A sheet-metal step spans a folding flap and would buckle under a foot. It needs a stiffener beneath it.

- The step: 3 mm sheet, held at its ends on two lips that are 456 mm apart. The stiffener fits between the lips.
- Screws: four M6 come down through the sheet, 212 mm to either side of the middle and 22 mm to either side of the stiffener's centre line. They reach 13 mm below the sheet. Nobody can hold a nut from below.
- Load: 1,500 N from one foot, anywhere between the lips. The step should hardly give.
- The flap is lifted by hand, so keep it light. It turns upside down in use.
- 24 a year.

A stock box section, 80 × 25 × 3 mm in 6063-T6, needs only a saw and a drill. It's 454 mm long, 1 mm clear of each lip.

A foot in the middle makes 1,500 N × 456 / 4 = 171 N m. On this section that is about 35 MPa, and the sag between the screws is roughly half a millimetre. The 80 mm width leaves 18 mm beyond each screw line, so the sheet is backed over a good part of its depth.

The stiffener hangs from the sheet, so the screws work in tension. Their threads are rivet nuts, set from above in 9 mm holes through the top wall only. The bottom wall stays whole where the bending pulls hardest.

CAD program (CadQuery, mm):

```python
"""Tread bearer."""

import cadquery as cq

RIVET_HOLE = 9
DOOR_RIB_Y = 262
RIB_FLANGE = 34
BEARER = (80, 25, 3, 2 * (DOOR_RIB_Y - RIB_FLANGE) - 2)  # box section: w, h, wall, length
BEARER_SCREWS = (44, 424)


def tube_stock(w, h, wall, length):
    """A sawn length of box section along x."""
    outside = cq.Workplane("XY").box(length, w, h).edges("|X").fillet(1.5 * wall)
    inside = cq.Workplane("XY").box(length, w - 2 * wall, h - 2 * wall).edges("|X").fillet(0.5 * wall)
    return outside.cut(inside)


result = (
    tube_stock(*BEARER)
    .faces(">Z")
    .workplane(origin=(0, 0, 0))
    .rarray(BEARER_SCREWS[1], BEARER_SCREWS[0], 2, 2)
    .hole(RIVET_HOLE, 8)
)
```
